This housing joins a robot's lower arm to its forearm and holds the drives of both joints. Datum: the elbow axis, x along it, y to the rear, z up.

- Elbow reducer: flange face at x = 52, spigot 322 x 40 mm, 24 M12 on 346. Its motor: face at x = -150, pilot 114.3, four M12 on 200.
- Forearm roll reducer: axis at z = 330, flange face at y = -260, spigot 255 x 50 mm, 24 M12 on 276. Its motor: face at y = -140, pilot 110, four M8 on 145, 130 mm square, 245 long.
- Both reducers run in grease; the motors must stay dry.
- Two pads on the lower arm, centred at x = 28, stop the joint. Their faces, at y = -24, z = -248 and at y = 72, z = -236, are met flat with the forearm 81° down and 106° up, at 62 kN.
- The arm's hub, 182 mm in radius, turns at x = 96.
- Screwed to the housing are a hose bracket (face at x = 164, two M6 at y = -185, z = 303 and 407), a hose post (M10 at x = 96, y = -170, z = 476) and a clamp for each motor's cable (two M5, 40 apart, about x = -132, y = -198, z = 422 and x = -46, y = 174, z = 117).
- It rides 900 mm from the shoulder, so keep it light.
- 200 a year.

Two crossing drives, grease rooms and low mass point to a cored sand casting in A356, milled at the seats. A drum of 200 mm radius holds the elbow drive, and a head above it holds the roll drive.

The drum's wall is 12 mm, but behind the two bays in its front it thins to about 5 mm. That is near the least for a sand casting of this size, so the first castings must be gauged there for core shift. An 8 mm wall inside keeps the grease by the reducer. The elbow motor's shaft seal sits in that wall, with a dry room between it and the motor, and a 6 mm weep hole shows a leaking seal. The roll motor lies in a bay that is open to the rear.

The stops are two dogs cast on the drum, 54 mm wide and deeper toward the root. At the drum's surface one is about 67 mm deep, so 62,000 × 48 ÷ (54 × 67² ÷ 6) = 74 MPa, under half of the 165 MPa at which the casting yields once it is heat-treated to T6. Each face is set at its own end angle, so it meets the pad flat.

The drum's rim ends at x = 80, which leaves 16 mm to the turning hub.

The part in CadQuery (millimetres):

```python
"""Elbow housing. Axes A2, A3 and A4 are the shoulder, the elbow and the forearm's roll."""

import math
import cadquery as cq

ELBOW_OFFSET = 330
STOCK = 4  # on machined faces of castings
ROOT = 6  # fillet at the foot of cast ribs and bosses
LEAD = 1  # lead-in chamfer of seats and spigots
TOOLING_HOLE = 9  # holds a casting on the machine's fixture
PORT_THREAD = 10  # of the screw plugs
ZERO_NOTCH, ZERO_ANGLE = 8, -35  # an axis is at zero when a key of this width drops into the notches of both its links
METRIC = {5: (0.8, 4.2, 5.5), 6: (1, 5, 6.6), 8: (1.25, 6.8, 9), 10: (1.5, 8.5, 11), 12: (1.75, 10.2, 13.5)}
PITCH, TAP_DRILL, CLEAR = ({d: row[k] for d, row in METRIC.items()} for k in range(3))


def polar(r, angle):
    return r * math.cos(math.radians(angle)), r * math.sin(math.radians(angle))


def ring(circle, count, start=0):
    return tuple(polar(circle / 2, start + 360 * k / count) for k in range(count))


class Reducer:
    """Cycloidal reducer. z = 0 is the face of the case flange that bears on the housing; the carrier looks toward +z."""

    def __init__(self, flange, spigot, carrier, back, spur, screw, case_holes):
        self.flange = flange
        self.spigot = spigot
        self.carrier = carrier
        self.back = back  # length of the spigot
        self.spur = spur  # width of the spur gears, one on each crank
        self.screw = screw
        self.case_holes = case_holes


A3_REDUCER = Reducer(370, 322, 290, 40, 14, 12, ring(346, 24, 7.5))  # RV-450E frame
A4_REDUCER = Reducer(295, 255, 222, 50, 12, 12, ring(276, 24, 7.5))  # RV-380N frame


class Motor:
    """Servo motor with brake and encoder. z = 0 is the flange's face; the shaft points to -z, the socket to +x."""

    def __init__(self, pilot, circle, screw, hub, seal):
        self.pilot = pilot
        self.circle = circle
        self.screw = screw
        self.hub = hub  # of the input gear, where the lip seal runs
        self.seal = seal  # outside, width, depth of its seat's floor under the flange


MAIN_MOTOR = Motor(114.3, 200, 12, 60, (80, 8, 80))
WRIST_MOTOR = Motor(110, 145, 8, 35, (52, 7, 19))
WALL = 12
CASE_X, MOTOR_X = 52, -150  # reducer and motor faces of A2 and A3
MOTOR_PLATE, GREASE_WALL, PORT_X = 24, 8, 3
BUFFER = 30
A3_RANGE = (-80, 105)
STOP_LUG = 36
STOP_LUG_Y = 24
ELBOW_R, ELBOW_FAR, ELBOW_NEAR, HEAD_R, HEAD_TOP, HEAD_PAD = 200, -148, 80, 151, 176, 144
ELBOW_EDGE, ELBOW_BACK = 10, 53  # radius of its edges; the angle at which its back leaves the drum
ELBOW_FLANK = ((ELBOW_NEAR - 1, 188, 50), (-ELBOW_FAR, 300, 80))  # the near flank leans out from the drum to the head: x, z, radius
WINDOWS_X, WINDOW_WIDTH, WINDOW_Z = (-97, -4), 46, (70, 168)
DOG_X, DOG_WIDTH, DOG_REACH, DOG_TIP, DOG_ROOT = 37, 54, 266, 46, 106
A4_CASE_Y, A4_MOTOR_Y = -260, -140
CLIP_SCREWS = ((-20, 0), (20, 0))


def right(x, y=0, z=0):
    return cq.Plane((x, y, z), (0, 1, 0), (1, 0, 0))


def left(x, y=0, z=0):
    return cq.Plane((x, y, z), (0, 1, 0), (-1, 0, 0))


def front(y, x=0, z=0):
    return cq.Plane((x, y, z), (1, 0, 0), (0, -1, 0))


def back(y, x=0, z=0):
    return cq.Plane((x, y, z), (1, 0, 0), (0, 1, 0))


def up(z, x=0, y=0):
    return cq.Plane((x, y, z), (1, 0, 0), (0, 0, 1))


def offset(plane, height):
    """The plane, moved along its normal."""
    return cq.Plane(plane.origin + plane.zDir * height, plane.xDir, plane.zDir)


def shifted(plane, u=0, v=0, turn=0):
    """The plane with its origin at u, v, turned about its normal."""
    c, s = polar(1, turn)
    return cq.Plane(plane.origin + plane.xDir * u + plane.yDir * v, plane.xDir * c + plane.yDir * s, plane.zDir)


def radial(plane, r, angle, height=0):
    """A plane on a drum of radius r about the plane's normal, looking outward."""
    at_angle = offset(shifted(plane, turn=angle), height)
    return cq.Plane(at_angle.origin + at_angle.xDir * r, plane.zDir, at_angle.xDir)


def outline(plane, *corners, bevel=False):
    """A closed wire on a plane through corners (u, v) or (u, v, radius); with bevel, each rounding is its chord."""
    points, runs = [cq.Vector(c[0], c[1]) for c in corners], []
    for k, (corner, p) in enumerate(zip(corners, points)):
        if len(corner) == 2:
            runs.append((p,))
            continue
        a, b = (points[k - 1] - p).normalized(), (points[(k + 1) % len(points)] - p).normalized()
        half, r = a.getAngle(b) / 2, corner[2]
        runs.append((p + a * (r / math.tan(half)), p + (a + b).normalized() * (r / math.sin(half) - r), p + b * (r / math.tan(half))))
    wire = cq.Workplane(plane).moveTo(runs[-1][-1].x, runs[-1][-1].y)
    for before, run in zip(runs[-1:] + runs, runs):
        if (run[0] - before[-1]).Length > 1e-6:
            wire = wire.lineTo(run[0].x, run[0].y)
        if len(run) == 3:
            wire = wire.lineTo(run[2].x, run[2].y) if bevel else wire.threePointArc(run[1], run[2])
    return wire.close()


def oblong(plane, u0, u1, v0, v1, r=0):
    return outline(plane, *[(u, v, r) if r else (u, v) for u, v in ((u0, v0), (u1, v0), (u1, v1), (u0, v1))])


def centred(plane, width, height, r=0):
    return oblong(plane, -width / 2, width / 2, -height / 2, height / 2, r)


def spin(plane, profile, bevel=False):
    """Revolves corners (radius, height) about a plane's normal."""
    section = cq.Plane(plane.origin, plane.xDir, plane.yDir * -1)
    return outline(section, *profile, bevel=bevel).revolve(360, (0, 0), (0, 1))


def blend(casting, feature, radius=ROOT):
    """Adds a feature to a casting and rounds the inside corners where they meet."""

    def shared(edge):
        middle = cq.Vertex.makeVertex(*edge.positionAt(0.5).toTuple())
        return all(middle.distance(body.val()) < 0.01 for body in (casting, feature))

    return casting.union(feature).edges().filter(shared).fillet(radius)


def recess(plane, size, depth, fit=False):
    """A milled face or seat. The plane lies at its mouth and looks out of the metal; size is a diameter or (width, height, radius).
    With fit, it is finished to size, with a lead-in."""
    if isinstance(size, tuple):
        return centred(plane, *size).extrude(-depth)
    r = size / 2
    mouth = [(r + LEAD, 0), (r, -LEAD)] if fit else [(r, 0)]
    return spin(plane, [(0, -depth), (0, 0), *mouth, (r, -depth)])


def holes(plane, places, *steps):
    """Drilled holes. The plane lies at their mouths; each step is (diameter, depth)."""
    tool = cq.Workplane(plane)
    for d, depth in steps:
        tool = tool.pushPoints(places).circle(d / 2).extrude(-depth)
    return tool


CENTRE = ((0, 0),)


def facing(plane, size):
    return recess(offset(plane, STOCK + 1), size, STOCK + 1)


def tapped(plane, places, d, grip, through=False):
    """Threads for screws that reach grip deep, or through a wall of that thickness."""
    if through:
        return holes(plane, places, (d, grip))
    thread = math.ceil(grip + 1.5 * PITCH[d])
    return holes(plane, places, (d, thread), (TAP_DRILL[d], math.ceil(thread + 2 * PITCH[d])))


def grease_port(plane, places, wall):
    """For a taper plug of DIN 906."""
    if wall < 17:
        return holes(plane, places, (PORT_THREAD, wall))
    return holes(plane, places, (PORT_THREAD, 12), (9, wall))


def zero_notch(rim, r, angle):
    """Milled into a rim from radius r outward, in the set-up that makes the joint's seat."""
    return recess(shifted(rim, *polar(r + 11, angle), turn=angle), (22, ZERO_NOTCH, 3), 5)


def case_seat(plane, reducer, depth, grip):
    return [recess(plane, reducer.spigot, depth, fit=True),
            tapped(plane, reducer.case_holes, reducer.screw, grip)]


def motor_holes(motor):
    return ring(motor.circle, 4, 45)


def motor_seat(plane, motor, face, wall):
    """Face, pilot, lip seal's seat and threads of a motor that is in line with its reducer."""
    outside, width, floor = motor.seal
    apart = floor > wall  # the seal sits in a wall of its own, beyond a dry room
    mouth = floor - width - 2 if apart else 6
    cuts = [facing(plane, face),
            recess(plane, motor.pilot, wall + 1 if apart else mouth, fit=True),
            recess(offset(plane, -mouth), outside, floor - mouth, fit=True),
            recess(offset(plane, -floor), motor.hub + 8, 12),
            tapped(plane, motor_holes(motor), motor.screw, wall if apart else 17, through=apart)]
    if apart:
        cuts.append(facing(offset(plane, -mouth), outside + 24))
    return cuts


def weep_groove(plane, motor, angle):
    """Leads what passes the lip seal out from under the motor's flange."""
    return recess(shifted(plane, *polar(motor.pilot / 2 + 8, angle), turn=angle), (28, 8, 3), 6)


def drum_rooms(axis, reducer, r, rim, far):
    """A wall close behind the spur gears keeps the grease in the reducer; the rest of the drum, to radius r, is dry.
    The plane lies on the joint's axis at x = 0 and looks toward +x; the wall meets the drum at x = rim."""
    floor, span, boss = CASE_X - reducer.back - reducer.spur - 8, reducer.carrier / 2 - 8, MOTOR_X + MAIN_MOTOR.seal[2]
    grease = spin(axis, [(0, boss + 11), (38, boss + 11), (42, floor, 4), (span, floor, 8), (r, rim, 3), (r, CASE_X - 40, 3), (r - 20, CASE_X - 38), (0, CASE_X - 38)], bevel=True)
    dry = spin(axis, [(0, MOTOR_X + MOTOR_PLATE), (119, MOTOR_X + MOTOR_PLATE, 4), (125, far + WALL, 6), (r - 2, far + WALL, 6), (r, rim - GREASE_WALL - 1, 6),
                      (span + 2, floor - GREASE_WALL, 12), (52, floor - GREASE_WALL, 6), (49, boss - 10 - STOCK), (0, boss - 10 - STOCK)], bevel=True)
    return grease, dry


A3_CASE, A3_SEAT = right(CASE_X), shifted(left(MOTOR_X), turn=-90)
A4_CASE, A4_SEAT = front(A4_CASE_Y, 0, ELBOW_OFFSET), shifted(back(A4_MOTOR_Y, 0, ELBOW_OFFSET), turn=180)
ELBOW_PAD, ELBOW_PAD_HOLES = right(164, -185, ELBOW_OFFSET + 25), ((0, -52), (0, 52))
POST_FACE = right(96, -170, ELBOW_OFFSET + 146)
ARCH_CLIP_FACE = shifted(radial(A4_CASE, HEAD_R + 10, 145, -62), turn=-11)  # keeps the bending of the A3 cable's arch off its plug
BACK_CLIP_FACE = shifted(radial(right(0), ELBOW_R + 10, 34, -46), turn=25)  # does the same for the A4 cable, which passes under its motor
ELBOW_CUTS = [
    # tooling holes
    holes(right(DOG_X + DOG_WIDTH / 2), (polar(250, 40),), (TOOLING_HOLE, DOG_WIDTH)),
    holes(right(HEAD_PAD / 2), ((-232, ELBOW_OFFSET + HEAD_TOP - 14),), (CLEAR[12], HEAD_PAD)),
    facing(ELBOW_PAD, (62, 148, 10)),  # bracket pad
    facing(right(ELBOW_NEAR), 2 * ELBOW_R + 2),  # A3 drum rim
    recess(right(ELBOW_NEAR), A3_REDUCER.flange + 6, ELBOW_NEAR - CASE_X),  # A3 case face
    *case_seat(A3_CASE, A3_REDUCER, 39, 23),
    zero_notch(right(ELBOW_NEAR), 184, ZERO_ANGLE),
    *motor_seat(A3_SEAT, MAIN_MOTOR, 270, MOTOR_PLATE),
    facing(A4_CASE, 2 * HEAD_R + 6),  # A4 case face
    *case_seat(A4_CASE, A4_REDUCER, 40, 25),
    zero_notch(A4_CASE, 148, 180),
    *motor_seat(A4_SEAT, WRIST_MOTOR, 186, 30),
    weep_groove(A4_SEAT, WRIST_MOTOR, 270),
    tapped(ELBOW_PAD, ELBOW_PAD_HOLES, 6, 9),  # bracket screws
    tapped(POST_FACE, CENTRE, 10, 15),  # cable post
    *[tapped(face, CLIP_SCREWS, 5, 13) for face in (ARCH_CLIP_FACE, BACK_CLIP_FACE)],  # clamp screws
    # grease goes in through the carriers' middles, and leaves by a vent or a drain
    *[grease_port(radial(right(0), ELBOW_R, angle, PORT_X), CENTRE, WALL + 2) for angle in (15, -60)],
    holes(radial(right(0), ELBOW_R, -80, -70), CENTRE, (6, WALL + 2)),  # weep hole
    grease_port(radial(A4_CASE, HEAD_TOP, 90, -48), CENTRE, 46),
    grease_port(radial(A4_CASE, HEAD_R, 250, -45), CENTRE, 22)]

# The body before machining. Its bores are still solid here, which shuts the rooms; the foundry cores them through, with STOCK left to mill.
r, crown = ELBOW_R, -ELBOW_FAR
nape = cq.Vector(*polar(r, ELBOW_BACK)) + cq.Vector(*polar(208, ELBOW_BACK + 90))
side = outline(right(0), (-r, -r, r), (r, -r, r), (r, r * math.tan(math.radians(ELBOW_BACK / 2)), r),
               (nape.x, nape.y, 60), (-60, 400, 60), (-130, 500), (-r, 500))
section = outline(front(r + 10), (-crown, -r - 10), (ELBOW_FLANK[0][0], -r - 10), *ELBOW_FLANK,
                  (crown, ELBOW_OFFSET + crown, crown), (-crown, ELBOW_OFFSET + crown, crown))

# the front sweeps forward into the head's ring
neck = A4_CASE_Y + r - 3
throat = spin(A4_CASE, [(0, neck + 12), (HEAD_R, neck + 12), (HEAD_R, neck, 12), (HEAD_R + 12, neck), (HEAD_R + 12, neck - 2), (0, neck - 2)])
throat = throat.intersect(oblong(front(0), -128, 68, 0, ELBOW_OFFSET).extrude(300))

# between the front ribs
bays = (
    cq.Workplane(front(-r - 1))
    .pushPoints([(x + WINDOW_WIDTH / 2, sum(WINDOW_Z) / 2) for x in WINDOWS_X])
    .rect(WINDOW_WIDTH, WINDOW_Z[1] - WINDOW_Z[0])
    .extrude(-100)
    .edges("|Y")
    .fillet(ROOT)
    .intersect(outline(right(ELBOW_FAR), (-220, 60), (-197, 60), (-121, 160, 6), (-121, 180), (-220, 180)).extrude(ELBOW_NEAR - ELBOW_FAR))
)

# dogs of the A3 stop, which meet the buffers flat
dogs = []
for end, way in zip(A3_RANGE, (-1, 1)):
    face = STOP_LUG / 2 + BUFFER + way * STOP_LUG_Y
    corners = ((90, face), (DOG_REACH, face, 6), (DOG_REACH - 8, face + DOG_TIP, 8), (90, face + DOG_ROOT))
    dog = outline(shifted(right(DOG_X - DOG_WIDTH / 2), turn=270 + end + way), *[(u, way * v, *radius) for u, v, *radius in corners])
    dogs.append(dog.extrude(DOG_WIDTH).faces("|X").edges().fillet(5))

# both halves narrow from the parting plane at x = 0
elbow = side.extrude(crown + 10, taper=1).mirror("YZ", union=True).intersect(section.extrude(2 * r + 20))
# the rim where the flanks meet the front, the drum and the back
elbow = (
    elbow.edges("not |Y")
    .filter(lambda e: abs(e.Center().x) > 1 and abs(e.tangentAt(0.5).x) < 0.99)
    .fillet(ELBOW_EDGE)
)
elbow = (
    elbow.union(spin(A4_CASE, [(0, STOCK), (HEAD_R, STOCK), (HEAD_R, -66, 40), (HEAD_R - 12, -90), (0, -90)]))
    .union(throat)
    .union(cq.Workplane(right(MOTOR_X - STOCK)).circle(128).extrude(10))
    .union(cq.Workplane(right(ELBOW_NEAR + STOCK)).circle(r - 3).extrude(-20))
    # pad for the user's equipment
    .union(oblong(up(ELBOW_OFFSET + 110), -HEAD_PAD / 2, HEAD_PAD / 2, -250, -186, 10).extrude(HEAD_TOP - 110).faces(">Z").edges().fillet(5))
    .union(oblong(POST_FACE, -50, 22, -40, 22, 8).extrude(-60))
    .union(centred(offset(ELBOW_PAD, STOCK), 54, 140, 8).extrude(-54, taper=8))
)
for dog in dogs:
    elbow = blend(elbow, dog, 4)
for face in (ARCH_CLIP_FACE, BACK_CLIP_FACE):
    elbow = elbow.union(centred(face, 56, 32, 5).extrude(-20))
for room in drum_rooms(right(0), A3_REDUCER, r - WALL, -5, ELBOW_FAR):
    elbow = elbow.cut(room)
elbow = (
    elbow.cut(bays)
    .cut(cq.Workplane(right(ELBOW_NEAR + STOCK)).circle(r + 3).extrude(40))
    .cut(outline(right(ELBOW_FAR - 20), (-187, 82, 5), (-122, 172, 120), (0, 228, 6), (-187, 228, 8)).extrude(59).faces(">X").edges().fillet(4))
    # A4 grease room
    .cut(spin(A4_CASE, [(0, -39), (132, -39, 3), (132, -56, 4), (108, -71, 8), (36, -71, 6), (30, -90), (0, -90)]))
    # the A4 motor's bay
    .cut(spin(A4_SEAT, [(0, STOCK), (90, STOCK), (94, -36, 6), (128, -36, 8), (126, 20), (120, 300), (0, 300)]))
    # feeds the motor's boss from the gate
    .union(oblong(back(A4_MOTOR_Y - 40, 0, ELBOW_OFFSET), 70, 132, -8, 40).extrude(35))
)

# machined features
for cut in ELBOW_CUTS:
    elbow = elbow.cut(cut)

result = elbow
```
